- Turns an angle sensor's shaft with a servo's output shaft, with no play between them: any play becomes a steering error.
- Datum: the mouth of a blind socket in the output shaft's lower end, on the axis.
- Socket: 4 mm across, drilled 6.5 deep, in aluminium, with one keyway 1.2 wide out to radius 2.3, which ends 6 deep.
- Sensor shaft: 1.8 mm, with one flat 0.5 from the axis; it reaches 1.6 into the socket. At mid-travel the flat faces 90° anticlockwise from the keyway, seen from above.
- The two axes may be slightly out of line, and the sensor must not be loaded sideways or lengthways.
- Travel is 90° each way, against the sensor's light drag only.
- The shaft is pushed in blind at assembly. 20,000 a year.

No play at either end means a press fit at both, soft enough to spare the sensor. Moulded acetal gives that, and slides without grease.

The upper 1.5 mm is a plug, 4.07 mm across, pressed into the socket up to the keyway's end, 0.5 short of the drilled floor. Its single key fits the keyway, so the part goes in at one angle only and the sensor's middle is set without adjustment. It could still be pressed in upside down, sleeve first, and the solid plug would then bar the sensor's shaft: the fitter must see the sleeve's hole facing out.

A 3.7 mm sleeve hangs 4.5 mm down from the plug to the socket's mouth. It clears the socket by 0.15 mm all round, so it can give a little sideways. The sensor's shaft measures 1.4 mm from flat to back. Two small ribs on the flat and a land behind it stand 1.3 apart, so the shaft crushes them by 0.1 in all and cannot rattle. Elsewhere the hole is 0.1 clear, and the shaft can slide lengthways. A chamfer at the mouth leads it in.

The part in build123d (millimetres):

```python
"""Sensor coupler. Its plug stands on z = 0, and the sleeve hangs from it to the socket's mouth at z = -4.5; the ribs bear on the shaft's flat and the land on its back, each drawn in by what it is crushed."""

from build123d import *

DRAFT = 0.5
LEAD_IN = 0.3
BORE_EDGE = 0.15
END_PLAY = 0.05
SOCKET_D = 4
SOCKET_DEPTH = 6  # to the keyway's end, which stops the key
KEY_WIDTH, KEY_R = 1.2, 2.3  # the socket's one keyway, on +x, sets the sensor's middle
POT_SHAFT_D = 1.8
POT_FLAT = 0.5
COUPLER_PRESS, COUPLER_PLUG, SLEEVE_D, SLEEVE_PLAY = 0.07, 1.5, 3.7, 0.1
CRUSH, CRUSH_RIB_R, CRUSH_RIB_X = 0.05, 0.25, 0.5
UP = (Align.CENTER, Align.CENTER, Align.MIN)


def level(z):
    return Plane.XY.offset(z)


def circles(z, places, d):
    with BuildSketch(level(z)) as rounds:
        with Locations(*places):
            Circle(d / 2)
    return rounds.sketch


def strips(z, *boxes):
    """Rectangles, each as x0, x1, y0, y1."""
    with BuildSketch(level(z)) as bars:
        for x0, x1, y0, y1 in boxes:
            with Locations(((x0 + x1) / 2, (y0 + y1) / 2)):
                Rectangle(abs(x1 - x0), abs(y1 - y0))
    return bars.sketch


length = SOCKET_DEPTH - COUPLER_PLUG
with BuildPart() as coupler:
    extrude(circles(0, [(0, 0)], SLEEVE_D), -length, taper=DRAFT)
    with BuildSketch():
        Circle(POT_SHAFT_D / 2 + SLEEVE_PLAY)
        add(strips(0, (-SLEEVE_D, SLEEVE_D, CRUSH - POT_SHAFT_D / 2, POT_FLAT + SLEEVE_PLAY)), mode=Mode.INTERSECT)
    extrude(amount=-length, mode=Mode.SUBTRACT)
    chamfer(coupler.faces().sort_by(Axis.Z)[0].inner_wires()[0].edges(), BORE_EDGE)
    with BuildPart() as ribs:
        extrude(circles(0, [(side * CRUSH_RIB_X, POT_FLAT - CRUSH + CRUSH_RIB_R) for side in (-1, 1)], 2 * CRUSH_RIB_R), BORE_EDGE - length)
        chamfer(ribs.edges().group_by(Axis.Z)[0], BORE_EDGE)
    with BuildPart() as plug:
        Cylinder((SOCKET_D + COUPLER_PRESS) / 2, COUPLER_PLUG, align=UP)
        chamfer(plug.faces().sort_by(Axis.Z)[-1].edges(), LEAD_IN)
    with BuildPart() as key:
        extrude(strips(0, (0, KEY_R - END_PLAY, -KEY_WIDTH / 2, KEY_WIDTH / 2)), COUPLER_PLUG)
        chamfer(key.faces().sort_by(Axis.Z)[-1].edges().filter_by(Axis.X), BORE_EDGE)

result = coupler.part
```
